A painting arm carries its spray gun on a post that stands on the trigger valve. The valve sits beside the tool flange, and a carrier has to join the two.

Datum: the flange's face and axis.
- Flange: Ø50, four M6 threads on Ø40 at 45° to the datum direction, and a 6 mm dowel that stands 6 mm out, on the same circle at 90°.
- Valve: its base, 48 × 40 mm, lies parallel to the flange, in front of its face, and faces back, centred 54 mm from the axis at 0°. It has two M5 threads 30 mm apart along that line, usable to 10 mm.
- Valve, post and gun weigh about 1 kg, with their centre some 120 mm in front. Allow 3 g.
- The gun hangs 20 mm from the flange's axis, at 180°, and must come back within 0.5 mm after removal.
- Paint mist, solvent wipes.
- 300 a year.

The flange faces forward and the valve's base faces back, parallel and side by side, so a flat plate between them joins them. It is milled from 12 mm 6061, then tumbled and anodised, so that paint wipes off.

The outline follows its two neighbours: a 26 mm radius round the flange, then straight sides 52 mm apart to 84 mm, which leaves 6 mm round the valve on three sides. At 3 g the gun's side bends the plate with about 3.5 N m. Against a section modulus of 52 × 12² / 6 = 1,248 mm³ that is 3 MPa, and about 4 MPa across the screw holes.

The thickness serves the fixings instead. The M5 screws enter the valve from behind, and their heads are sunk 5.5 mm so that they stay below the flange side, with 6.5 mm left under them. An M5 × 16 screw then reaches 9.5 mm into the valve. A reamed 6 mm hole, 6.5 mm deep, takes the dowel. The plate can turn about it only by the 0.3 mm of play in the M6 holes, which shifts the gun by less than 0.25 mm either way. Four 6.6 mm holes take the M6 screws from the front, clear of the valve.

The model, in OpenSCAD:

```openscad
// Adapter plate.

$fn = 96;
eps = 0.01;

SCREW_CLEARANCE = 6.6;  // M6, ISO 273 medium
VALVE_CLEARANCE = 5.5;  // M5, ISO 273 medium
VALVE_COUNTERBORE = 10;
DRILL_POINT = 140;

FLANGE_PCD = 40;

ADAPTER = 12;
ADAPTER_R = 26;
ADAPTER_END = 84;
ADAPTER_CORNER = 5;
VALVE_Y = 54;
VALVE_PCD = 30;
VALVE_SEAT = 5.5;

DOWEL_D = 6;
DOWEL_LENGTH = 12;
DOWEL_DEPTH = DOWEL_LENGTH / 2 + 0.5;


module bolt_circle(d, count, start = 0) {
    for (k = [0 : count - 1])
        rotate(start + 360 * k / count)
            translate([d / 2, 0])
                children();
}

// A reamed hole, up from z = 0, with the rest of its pilot hole and the drill's point.
module ream(d, depth) {
    pilot_r = (d - 0.2) / 2;
    pilot_depth = depth + 1;
    point = pilot_r / tan(DRILL_POINT / 2);
    rotate_extrude()
        polygon([
            [0, -eps],
            [d / 2, -eps],
            [d / 2, depth],
            [pilot_r, depth],
            [pilot_r, pilot_depth],
            [0, pilot_depth + point]
        ]);
}

module adapter_outline() {
    hull() {
        circle(ADAPTER_R);
        for (side = [-1, 1])
            translate([ADAPTER_END - ADAPTER_CORNER, side * (ADAPTER_R - ADAPTER_CORNER)])
                circle(ADAPTER_CORNER);
    }
}

module adapter_screw_holes() {
    bolt_circle(FLANGE_PCD, 4, 45)
        translate([0, 0, -eps])
            cylinder(d = SCREW_CLEARANCE, h = ADAPTER + 2 * eps);
}

module valve_screw_holes() {
    translate([VALVE_Y, 0, 0])
        bolt_circle(VALVE_PCD, 2) {
            translate([0, 0, -eps])
                cylinder(d = VALVE_COUNTERBORE, h = VALVE_SEAT + eps);
            translate([0, 0, -eps])
                cylinder(d = VALVE_CLEARANCE, h = ADAPTER + 2 * eps);
        }
}

difference() {
    linear_extrude(ADAPTER)
        adapter_outline();
    adapter_screw_holes();
    bolt_circle(FLANGE_PCD, 1, 90)
        ream(DOWEL_D, DOWEL_DEPTH);
    valve_screw_holes();
}
```
